The hub joins a soft tyre to a thin steel axle on a teaching robot.

- Datum: the tyre's middle plane, outward positive.
- Tyre: 8.5 mm wide, bore 31.2 mm before stretching, solid out to 38 mm diameter. It is stretched on by hand and must not walk off in skidding turns.
- Axle: 2.0 mm plain up to −5.5, then 1.8 mm, ending at +3.5. A straight knurl, 1.97 mm over its ridges, runs from −4.5 to +2.5.
- Gearbox face at −12.5; the robot's width limit is at +16.5.
- Load 2.7 N radially and 1.9 N sideways at the floor; 0.21 N m if the wheel is held.
- Used in dry classrooms, on smooth floors.
- 12,000 a year.

The tyre needs a groove with a flange on both sides, which can't be drawn along the axis, so two slides form it. The groove is 32 mm across, which stretches the tyre by 2.6%. The flanges stand 2 mm higher, at 36 mm, and hold it sideways.

Moulded ABS is soft enough for the knurl to bite into a 1.77 mm bore. With the wheel held, the grip surface carries 210 / 0.9 = 233 N over π × 1.8 × 7 = 40 mm², or 5.9 MPa. The bore's inner end opens to just over 2 mm, so it slips over the knurl first and ends up guided by the plain axle. It is blind, so the axle's end doesn't show.

The boss reaches −8, which leaves 4.5 mm to the gearbox. Behind the dished face, the web is 1.7 mm thick between five spokes. The spokes are cored from the back to side walls of about 1.4 mm, because solid ones would leave sink marks on the visible face.

CAD program (build123d, mm):

```python
"""Wheel hub."""

from build123d import *

DECK_W = 112
TRACK = 137
TYRE_W = 8.5
HUB_D, GROOVE_D, HUB_WALL = 36, 32, 2
HUB_OUT, HUB_IN, HUB_BOSS_END = 7.2, -5.8, -8  # from the middle of the tyre
HUB_BOSS_D, HUB_DISH_D, HUB_DISH, HUB_WEB, HUB_WEB_Z = 6.5, 26, 2.2, 1.7, -0.5
SPOKES, SPOKE_W = 5, 3.8
SPOKE_CORE_R, SPOKE_CORE_L, SPOKE_CORE_W, SPOKE_CORE_H = 9.2, 9, 1.4, 4.3  # the spokes are cored from behind
AXLE_D = 2
AXLE_L = 29
AXLE_NECK_D, AXLE_NECK_FROM = 1.8, 20  # the wheel's end is reduced, so that its knurl (1.97) passes the gearbox's bearing
NECK_BORE = AXLE_NECK_D - 0.03
BOX_T = 13
BOX_X = (DECK_W - BOX_T) / 2


def facing_down(z):
    return Plane((0, 0, z), x_dir=(-1, 0, 0), z_dir=(0, 0, -1))


HUB_GROOVE_LIP = TYRE_W / 2 + 0.1  # the groove's flanks lean, so that its slides draw
HUB_BORE_END = BOX_X - BOX_T / 2 + AXLE_L - TRACK / 2
HUB_BORE_STEP = HUB_BORE_END - AXLE_L + AXLE_NECK_FROM + 0.3  # up to here the plain axle pilots the hub


def spoke_cores(grow=0):
    with BuildPart() as cores:
        with BuildSketch(Plane.XY.offset(HUB_WEB_Z - 1)):
            with PolarLocations(SPOKE_CORE_R, SPOKES, 180):
                SlotOverall(SPOKE_CORE_L + 2 * grow, SPOKE_CORE_W + 2 * grow)
        extrude(amount=SPOKE_CORE_H + 1 + grow, taper=1)
    return cores.part


rim, groove, boss, dish = HUB_D / 2, GROOVE_D / 2, HUB_BOSS_D / 2, HUB_DISH_D / 2
cup, web = groove - HUB_WALL, HUB_WEB_Z
with BuildPart() as hub:
    with BuildSketch(Plane.XZ) as section:
        with BuildLine():
            Polyline((rim - 2.7, HUB_OUT), (dish, HUB_OUT), (boss, HUB_OUT - HUB_DISH), (0, HUB_OUT - HUB_DISH), (0, HUB_BORE_END),
                     (NECK_BORE / 2, HUB_BORE_END), (NECK_BORE / 2, HUB_BORE_STEP + 0.5), (AXLE_D / 2 + 0.02, HUB_BORE_STEP),
                     (AXLE_D / 2 + 0.05, HUB_BOSS_END + 0.4), (AXLE_D / 2 + 0.35, HUB_BOSS_END),
                     (boss - 0.15, HUB_BOSS_END), (boss, web), (cup - 0.1, web), (cup, HUB_IN), (rim - 0.05, HUB_IN),
                     (rim, -HUB_GROOVE_LIP), (groove, -TYRE_W / 2), (groove, TYRE_W / 2), (rim, HUB_GROOVE_LIP))
            RadiusArc((rim, HUB_GROOVE_LIP), (rim - 2.7, HUB_OUT), -3)
        make_face()
        fillet([v for v in section.vertices() if abs(v.Y - web) < 0.01], 0.8)
        fillet([v for v in section.vertices() if abs(v.Y - HUB_IN) < 0.01], 0.5)
    revolve(axis=Axis.Z)
    with BuildSketch(facing_down(HUB_OUT)) as pockets:
        Circle(dish - 0.3)
        with PolarLocations(0, SPOKES):
            Rectangle(rim, SPOKE_W, align=(Align.MIN, Align.CENTER), mode=Mode.SUBTRACT)
        fillet(pockets.vertices(), 1.3)
    extrude(amount=HUB_OUT - web - HUB_WEB, taper=2, mode=Mode.SUBTRACT)
    add(spoke_cores(), mode=Mode.SUBTRACT)

result = hub.part
```
